- Houses the base drive of a robot arm along Z and carries the next joint on an outlet along +X, at z = 0.
- From the open end at z = −61: shaft seal Ø92 × 4; gear and plate Ø90, seated at z = −25.5, with twelve M3 screws (from 15°) and a 3 mm pin (180°) on an 84 mm circle; stator Ø70, z = −10 to 8, its Ø65.6 windings 4 mm longer each way; bearing Ø37, z = 13 to 20.
- Brake face at z = 22.5: six M3 threads on a 54 mm circle, at 60/180/300° and 100/220/340°.
- Gear and bearing axes agree within 0.015 mm.
- Next joint's spigot: Ø88, x = 59.7 to 69.7, twelve radial M3 threads at x = 64.9, a 3 mm clocking pin midway between two. A ring and a band round the outlet, Ø94 to 98, x = 61 to 69.7, cover the screws.
- A cover meets it on a plane through z = 38, rising 27° toward +X, with a foam gasket squeezed to 1 mm between them. Motor and harness leads pass inside.
- Peak torque 107 N m about Z and about X; knocks and splashes.
- 1,200 a year.

Alignment decides the shape. The bores step down from the open end: 92, 90, 70, 67 and 37 mm. One clamping can therefore finish them all, and the step from 70 to 67 mm stops the stator.

At 1,200 a year I cast it in A356 in a gravity die. A sand core forms the room round the motor barrel, which is widest near the outlet and couldn't release a steel core. The outer shell is 5 mm thick, and the motor barrel about 4 mm round the stator. A cast window of 14 × 10 mm lets the motor's leads out.

The gear screws into a bulkhead, 5.5 mm thick beside the outlet and 6 mm elsewhere, tapped right through. The outlet ends in a turned sleeve with a 3 mm wall and twelve countersunk holes. At 107 N m each screw carries 107 / (12 × 0.044) = 203 N, which is little for M3. A slot takes the spigot's clocking pin.

The slanted rim has a lip 2.5 mm high that centres the cover.

The model, in build123d:

```python
"""J1 housing. The T-shaped housing of a joint, with the neck n."""

import math
from types import SimpleNamespace as Sizes
from build123d import *

UPPER_ARM_SIDE = 131
SLIP = 0.04
BOND = 0.06
LOCATE = 0.01  # the close fit of gear and plate in their bore, on diameter
CLEARANCE = {2: 2.4, 2.5: 2.9, 3: 3.4, 6: 6.6}
SUNK_HEAD = {2: 4.48, 2.5: 5.6, 3: 6.72}  # ISO 10642
LEAD_IN = 0.5
EDGE = 0.3
BAND_W = 7.2
BAND_T = 1
LINE_W = 1.5
SUPPORT_T = 1
RUN_GAP = 0.3
SLEEVE = BAND_W + LINE_W
SEAM = SLEEVE + RUN_GAP
SPIGOT = 10
PIN_SLOT = 3.1
RADIAL_SCREW_AT = 3.9
RADIAL_SCREW_L = 8
STOCK, SHELL, MOTOR_WALL, SEAT_W, CAST_R, LEAD_WINDOW, LEAD_Y = 1.5, 5, 4, 2, 2, (14, 10), 13
TAP_REACH = 41  # from the mouth to the back of the bulkhead, so that an M3 tap gets through it beside the gear's bore
CAP_WALL = 2.2
CAP_DRAFT = 0.6
CROWN = 2.5
LIP_H = 2.5
GEAR_SET_IN = 3
RING_SCREW_L = 20
THREAD_IN = 5.5
WAVE_WEB = 3
WAVE_SET_IN = 1
WAVE_HEAD_ROOM = 3.5
GEAR_PIN_HOLE = 3.2
GEAR_PIN_ANGLE = 180
ADAPTER_L = 12
SEAL_W = 4
WINDING = 4
REAR_WALL = 9.5
RETAINER_T = 2
POST_PCD = 54
POST_ANGLES = (60, 180, 300)
BRAKE_ANGLES = (100, 220, 340)
CARRIER_H = 12.4
BOARD_T = 1.6
BOARD_GAP = 12


def sin(a):
    return math.sin(math.radians(a))


def cos(a):
    return math.cos(math.radians(a))


def tan(a):
    return math.tan(math.radians(a))


def polar(r, a):
    return r * cos(a), r * sin(a)


def circle_of(count, start=0.0):
    """Evenly spaced angles."""
    return [start + 360 * k / count for k in range(count)]


def joint_sizes(**given):
    """One size of joint, with the heights in its stack worked out from the housing's mouth."""
    s = Sizes(**given)
    s.gear_pcd, s.seal_bore, s.hub_d = s.gear_d - 6, s.gear_d + 2, s.gear_d - 8
    s.front_bearing, s.rear_bearing, s.lip_seal = s.front_d + 12, s.rear.shaft + 12, s.front_d + 7
    s.gear_face = s.mouth + GEAR_SET_IN
    s.gear_back = s.gear_face + s.gear_l
    s.gear_heads = s.gear_face + s.ring_l + 0.5
    s.seat = s.gear_heads + s.gear_grip
    s.bulkhead = s.mouth + TAP_REACH - s.seat
    s.adapter_end = s.gear_back + ADAPTER_L
    s.stack_low = s.adapter_end + RETAINER_T + 1 + WINDING
    s.stack_high = s.stack_low + s.stack
    s.wall_low = s.stack_high + WINDING + 1
    s.wall_top = s.wall_low + REAR_WALL
    s.brake_top = s.wall_top + s.brake_h
    s.reading_board = s.brake_top + CARRIER_H
    s.drive_board = s.reading_board + BOARD_T + BOARD_GAP
    s.flange_face = s.mouth - RUN_GAP - SPIGOT
    s.ring_heads = s.gear_face + s.ring_l + THREAD_IN - RING_SCREW_L
    s.cam_face = s.gear_face + WAVE_SET_IN
    s.shaft_end = s.cam_face + SEAL_W + WAVE_HEAD_ROOM + WAVE_WEB
    s.well_d = s.ring_pcd - 10
    s.wave_pcd, s.retainer_pcd = (s.front_d + s.rear.bore) / 2, (s.front_bearing + s.stator_d - 1) / 2
    s.socket = Sizes(outer=2 * (s.band_r - BAND_T - SUPPORT_T), bore=2 * s.band_r - 10, length=SLEEVE, depth=SPIGOT, at=RADIAL_SCREW_AT, screw=3, screw_l=RADIAL_SCREW_L, count=s.ring_screws)
    return s


WIDE_END = Sizes(name="large", shaft=25, bore=21, tube=20, tube_bore=17, bearing=27)
LARGE = joint_sizes(name="large", r=52.5, band_r=49, mouth=-61, top=81.5, top_r=48, split=38, slant=27, disc_r=36,
                    gear=20, gear_d=90, gear_l=29, gear_screws=12, gear_grip=23.5, ring_d=70, ring_l=8.5, ring_pcd=62, ring_screws=12, spline_d=50.8, ring_seal=54, wave_screw=3,
                    stator_d=70, stator_bore=45, stack=18, winding_room=67, motor_r=39, rotor_bore=34, front_d=35, rear=WIDE_END, rated=64, peak=107, motor_nm=1, gear_g=810, stator_g=290, rotor_g=78,
                    tube_seal=35, brake_d=65, brake_h=12, brake_nm=1, brake_g=205, brake_screw_l=25)
J1_NECK = Sizes(size=LARGE, reach=UPPER_ARM_SIDE + LARGE.mouth - SEAM, r=49, cone=0.06, up=59, down=59, socket=LARGE.socket)


def broken(points):
    """A line of points (r, z); a third number chamfers that corner."""
    out = []
    for k, (r, z, *cut) in enumerate(points):
        for other in (points[k - 1], points[(k + 1) % len(points)]) if cut else ():
            far = math.dist((r, z), other[:2])
            out.append((r + (other[0] - r) * cut[0] / far, z + (other[1] - z) * cut[0] / far))
        out += [] if cut else [(r, z)]
    return out


def outline(points):
    """The half section through points (r, z), to be turned about Z."""
    return Face(Wire.make_polygon([(r, 0, z) for r, z in broken(points)]))


def rounded_at(face, *corners):
    """The half section with its corners (r, z, radius) rounded."""
    for r, z, radius in corners:
        face = face.fillet_2d(radius, [face.vertices().sort_by_distance((r, 0, z))[0]])
    return face


def bolt_circle(pcd, angles, z, up=True):
    """Places on a circle, with Z pointing out of the face."""
    return [Pos(*polar(pcd / 2, a), z) * Rot(0 if up else 180, 0, 0) for a in angles]


def radial(r, z, angles):
    """Places round a cylinder, with Z pointing outward."""
    return [Rot(0, 0, a) * Pos(r, 0, z) * Rot(0, 90, 0) for a in angles]


def drilled(places, d, depth):
    """Blind holes under the places, in the piece that is being built."""
    with Locations(*places):
        Cylinder(d / 2, depth, align=(Align.CENTER, Align.CENTER, Align.MAX), mode=Mode.SUBTRACT)


def closed_curve(points):
    return Wire(Edge.make_spline(points, periodic=True, parameters=list(range(len(points) + 1))))


def barrel_radius(s, z):
    """Radius of a joint's barrel at height z over its neck."""
    end, end_r = (s.top - CROWN, s.top_r) if z > 0 else (s.mouth, s.band_r)
    return s.r - tan(CAP_DRAFT) * z - (s.r - end_r - tan(CAP_DRAFT) * end) * (z / end) ** 2


def barrel_line(s, low, high, wall=0.0):
    """The barrel's outline between two heights, or the line one wall inside it."""
    return Edge.make_spline([Vector(barrel_radius(s, z) - wall, 0, z) for z in (low + (high - low) * k / 8 for k in range(9))])


def closed_by(edge, points):
    """A half section: a curve, and straight lines from its end through points (r, z) back to its start."""
    corners = [edge @ 1, *[Vector(r, 0, z) for r, z in points], edge @ 0]
    return Face(Wire([edge, *[Edge.make_line(a, b) for a, b in zip(corners, corners[1:])]]))


def barrel(s, low, high, wall=0.0):
    """The barrel as a solid, its seam turned away from the neck."""
    return Solid.revolve(closed_by(barrel_line(s, low, high, wall), [(0, high), (0, low)]).rotate(Axis.Z, 180), 360, Axis.Z)


def flare(n):
    """The neck: it flows out of the barrel, becomes a circle, and runs on as stock for its sleeve."""
    wrap, sink, dive, tracks = 80, 0.3, 0.06, []
    for a in circle_of(32, 180):
        mouth = Vector(n.reach + 0.5, n.r * sin(a), n.r * cos(a))
        z = (n.up + n.down) / 2 * cos(a) + (n.up - n.down) / 2 * cos(a) ** 2
        normal = Vector(*polar(1, wrap * sin(a)))
        foot = normal * (barrel_radius(n.size, z) - sink) + Vector(0, 0, z)
        chord = foot - mouth
        cone = n.cone * (1 + 4 * cos(a) ** 2) / 5
        leave = Vector(-1, cone * sin(a), cone * cos(a)).normalized()
        arrive = ((chord - normal * chord.dot(normal)).normalized() - normal * dive).normalized()
        tracks.append([mouth, mouth + leave * 0.45 * abs(chord.X), foot - arrive * 0.4 * chord.length, foot])
    between = lambda p, t: p[0] * (1 - t) ** 3 + p[1] * 3 * t * (1 - t) ** 2 + p[2] * 3 * t * t * (1 - t) + p[3] * t**3
    loops = [closed_curve([between(p, k / 6) for p in tracks]) for k in range(7)]
    tip = closed_curve([Vector(n.reach + n.socket.length + STOCK, p[0].Y, p[0].Z) for p in tracks])
    root = closed_curve([Vector(0, 0.6 * p[3].Y, p[3].Z) for p in tracks])
    skins = [face for part in ([tip, loops[0]], loops, [loops[-1], root]) for face in Shell.make_loft(part).faces()]
    return Solid(Shell([Face(tip), *skins, Face(root)])).fix()


def neck_place(n):
    """The shoulder of a neck, with Z pointing out of it."""
    return Plane((n.reach, 0, 0), x_dir=(0, 0, 1), z_dir=(1, 0, 0)).location


def split_plane(s, lift=0.0):
    """The slanted face between housing and cap."""
    return Plane((0, 0, s.split), x_dir=(cos(s.slant), 0, sin(s.slant)), z_dir=(-sin(s.slant), 0, cos(s.slant))).offset(lift)


def rim_oval(s, inset, lean=0.0):
    """Centre and half axes of the oval that lies so far inside the barrel on the slanted face."""
    rise = s.r * tan(s.slant)
    near = (barrel_radius(s, s.split + rise) - inset) / cos(s.slant)
    far = (barrel_radius(s, s.split - rise) - inset) / cos(s.slant) - lean * tan(s.slant)
    return (near - far) / 2, (near + far) / 2, barrel_radius(s, s.split) - inset


def lip_oval(s):
    """The lip that centres the cap and its gasket."""
    return rim_oval(s, CAP_WALL + 0.3, LIP_H)


def oval(centre, along, across):
    return Face(Wire(Edge.make_ellipse(along, across))).translate((centre, 0, 0))


def pin_angle(k):
    return 180 / k.count


def slot_floor(k):
    return k.at - PIN_SLOT / 2 - 0.2


def socket_outside(k):
    """The turned line of a sleeve, from its end down to its shoulder."""
    return [(k.outer / 2, k.length), (k.outer / 2, 0)]


def cut_socket(place, k):
    """Turns the stock at place into a sleeve with a seat, countersunk holes and a slot for the clocking pin."""
    top, far, floor = SLEEVE + 2 * STOCK, k.outer / 2 + 8, k.length - k.depth
    waste = outline([(0, floor), (k.bore / 2, floor), (k.bore / 2, k.length, LEAD_IN), *socket_outside(k), (far, 0), (far, top), (0, top)])
    add(place * Solid.revolve(waste, 360, Axis.Z), mode=Mode.SUBTRACT)
    head, hole = SUNK_HEAD[k.screw] / 2, CLEARANCE[k.screw] / 2
    sink = Solid.revolve(outline([(0, 1), (head + 1, 1), (hole, hole - head), (hole, -5), (0, -5)]), 360, Axis.Z)
    add([place * at * sink for at in radial(k.outer / 2 + 0.02, k.at, circle_of(k.count))], mode=Mode.SUBTRACT)
    with Locations(place * Rot(0, 0, pin_angle(k)) * Pos(k.bore / 2 - 1, 0, slot_floor(k))):
        Box(6, PIN_SLOT, k.length, align=(Align.MIN, Align.CENTER, Align.MIN), mode=Mode.SUBTRACT)


def housing_bores(s):
    """The machined line inside a housing, from its mouth to the brake's seat: seal, gear, stator, windings, rear bearing."""
    seal, gear, stator, room, bearing = (d / 2 for d in (s.seal_bore, s.gear_d + LOCATE, s.stator_d + BOND, s.winding_room, s.rear_bearing + SLIP / 2))
    step = s.mouth + SEAL_W + EDGE
    return [(seal, s.mouth), (seal, step), (gear, step), (gear, s.seat), (stator, s.seat), (stator, s.stack_high), (room, s.stack_high), (room, s.wall_low), (bearing, s.wall_low), (bearing, s.wall_top)]


def housing_blank(n):
    """The outside of a housing as cast, with stock on mouth, rim and sleeve."""
    s = n.size
    with BuildPart() as part:
        add(barrel(s, s.mouth - STOCK, s.top))
        add(flare(n))
        split(bisect_by=split_plane(s, LIP_H + STOCK), keep=Keep.BOTTOM)
    return part.part


def housing_room(n, shell=SHELL):
    """What the sand core leaves free: the shell's inside round the motor barrel, the rough bores, the neck and the window that the motor's plug passes."""
    s, floor, ledge = n.size, n.size.seat + n.size.bulkhead, n.size.gear_d / 2 + MOTOR_WALL
    gear, stator, bearing = s.gear_d / 2 - STOCK, s.winding_room / 2 - STOCK, s.rear_bearing / 2 - STOCK
    with BuildPart() as walls:
        section = outline([(0, s.mouth - 5), (ledge, s.mouth - 5), (ledge, floor, CAST_R), (s.motor_r, floor), (s.motor_r, s.wall_top + STOCK), (0, s.wall_top + STOCK)])
        revolve(rounded_at(section, (s.motor_r, floor, CAST_R)).rotate(Axis.Z, 180), Axis.Z)
    with BuildPart() as part:
        add(barrel(s, floor + 0.5, s.top, shell))
        fillet(part.edges().filter_by(GeomType.CIRCLE).sort_by(Axis.Z)[0], CAST_R)
        with Locations(Rot(0, 90, 0)):
            Cylinder(n.socket.bore / 2 - SEAT_W, n.reach + SLEEVE + 2 * STOCK, align=(Align.CENTER, Align.CENTER, Align.MIN))
        add(walls.part, mode=Mode.SUBTRACT)
        revolve(outline([(0, s.mouth - 2 * STOCK), (gear, s.mouth - 2 * STOCK), (gear, s.seat - STOCK, 1), (stator, s.seat - STOCK, 1), (stator, s.wall_low - STOCK, 1), (bearing, s.wall_low - STOCK, 1), (bearing, s.wall_top + 2 * STOCK), (0, s.wall_top + 2 * STOCK)]), Axis.Z)
        with BuildSketch(Plane((10, LEAD_Y, s.stack_high - STOCK), x_dir=(0, 1, 0), z_dir=(1, 0, 0))):
            SlotOverall(*LEAD_WINDOW)
        extrude(amount=s.motor_r - 9)
    return part.part


n = J1_NECK

s, bores = n.size, housing_bores(n.size)
with BuildPart() as part:
    add(housing_blank(n))
    add(housing_room(n), mode=Mode.SUBTRACT)
    lead_ins = [(*p, LEAD_IN) if k in (0, 2, 4) else p for k, p in enumerate(bores[:-1])] + [(*bores[-1], EDGE)]
    below, above = s.mouth - 2 * STOCK, s.wall_top + 2 * STOCK
    revolve(outline([(0, below), (s.r, below), (s.r, s.mouth), *lead_ins, (s.motor_r + 1, s.wall_top), (s.motor_r + 1, above), (0, above)]), Axis.Z, mode=Mode.SUBTRACT)
    extrude(split_plane(s) * (oval(*rim_oval(s, -6)) - oval(*lip_oval(s))), 2 * LIP_H, dir=split_plane(s).z_dir, mode=Mode.SUBTRACT)
    extrude(split_plane(s, LIP_H) * (oval(*rim_oval(s, -6)) - oval(*rim_oval(s, SHELL + 1, 2 * LIP_H))), LIP_H, dir=split_plane(s).z_dir, mode=Mode.SUBTRACT)
    cut_socket(neck_place(n), n.socket)
    drilled(bolt_circle(s.gear_pcd, circle_of(s.gear_screws, 180 / s.gear_screws), s.seat, up=False), 3, s.bulkhead + 2.5)
    drilled(bolt_circle(s.gear_pcd, [GEAR_PIN_ANGLE], s.seat, up=False), GEAR_PIN_HOLE, s.bulkhead + 2.5)
    drilled(bolt_circle(POST_PCD, BRAKE_ANGLES + POST_ANGLES, s.wall_top), 3, REAR_WALL + 1)

result = part.part
```
